- Carries four motor speed controllers beside a cross beam of a small electric aircraft. 200 a year.
- Datum: middle of the beam's underside; x along the beam, y away from the cockpit.
- Beam: 70 mm wide, with six M5 threads in its underside at x = -140, 0 and 140, y = ±20.
- Controllers: 76 × 130 mm, 0.54 kg each, centred at x = ±42 and ±126, y = 130. Their bases are level with the beam's underside. Each has four M4 threads, 62 mm apart in x and 114 in y.
- Under each base three round sockets, 15 mm across, stand 6 mm down: two at 10 mm either side of its middle and 30 mm outward, one on its centreline 30 mm toward the beam. Plugs go in from below.
- Load: six times the controllers' weight in a hard landing.
- Dry, warm, moving air.

The controllers hang out beside the beam, so this is a short cantilever that must stay open underneath. I cut it by laser from 1.2 mm 5052-H32, fold it on the brake and anodise it.

The plate is 350 mm wide. It runs from the beam's far edge at y = -35 to y = 198, 3 mm past the controllers. Each controller gets a 46 × 96 mm window, which leaves at least 5 mm round the three sockets for their plugs.

Flat sheet would sag, so both sides are folded down 20 mm, away from the controllers. In a hard landing 127 N acts 110 mm from the nearer row of screws, which is 14 N m. The two flanges alone have 160 mm³, so they see 87 MPa, under half the sheet's yield of about 190.

The hole pattern is symmetrical, so the same tray fits the front and rear beams.

CAD program (CadQuery, mm):

```python
"""Controller tray."""

import cadquery as cq

SIDES = (1, -1)
CLEARANCE = {3: 3.4, 4: 4.5, 5: 5.5, 6: 6.6, 8: 9}  # ISO 273 medium
BEAM = (70, 2)
SHEET = 1.2
SHEET_CORNER_R = 5
BEND_R = 2.5
ESC_TRAY_WIDTH, ESC_TRAY_SIDE, ESC_TRAY_BOLTS = 350, 20, (40, 140, 2, 3)
ESC, ESC_X, ESC_OFFSET, ESC_SCREWS = (76, 130, 34), (126, 42), 130, (62, 114)
ESC_WINDOW = (46, 96)

HALF_BEAM = BEAM[0] / 2

ESC_LANES = [side * x for side in SIDES for x in ESC_X]
ESC_TRAY_SCREWS = [
    (ESC_OFFSET + i * ESC_SCREWS[1] / 2, x + j * ESC_SCREWS[0] / 2)
    for x in ESC_LANES
    for i in SIDES
    for j in SIDES
]


def controller_tray():
    """Its x runs away from the beam, its y along the beam and its z down."""
    length = HALF_BEAM + ESC_OFFSET + ESC[1] / 2 + 3
    inside = (
        cq.Workplane("XY", origin=(-HALF_BEAM, 0, SHEET))
        .box(length, ESC_TRAY_WIDTH - 2 * SHEET, ESC_TRAY_SIDE, centered=(False, True, False))
        .edges("|X and <Z")
        .fillet(BEND_R)
    )
    tray = (
        cq.Workplane("XY", origin=(-HALF_BEAM, 0, 0))
        .box(length, ESC_TRAY_WIDTH, ESC_TRAY_SIDE, centered=(False, True, False))
        .edges("|X and <Z")
        .fillet(BEND_R + SHEET)
        .cut(inside)
        .edges("|Y and >Z")
        .fillet(SHEET_CORNER_R)
    )

    bolts = cq.Workplane("XY").rarray(*ESC_TRAY_BOLTS).circle(CLEARANCE[5] / 2).extrude(SHEET)
    screws = cq.Workplane("XY").pushPoints(ESC_TRAY_SCREWS).circle(CLEARANCE[4] / 2).extrude(SHEET)
    windows = (
        cq.Workplane("XY")
        .pushPoints([(ESC_OFFSET, x) for x in ESC_LANES])
        .box(ESC_WINDOW[1], ESC_WINDOW[0], 4 * SHEET)
        .edges("|Z")
        .fillet(SHEET_CORNER_R)
    )
    return tray.cut(bolts).cut(screws).cut(windows)


result = controller_tray()
```
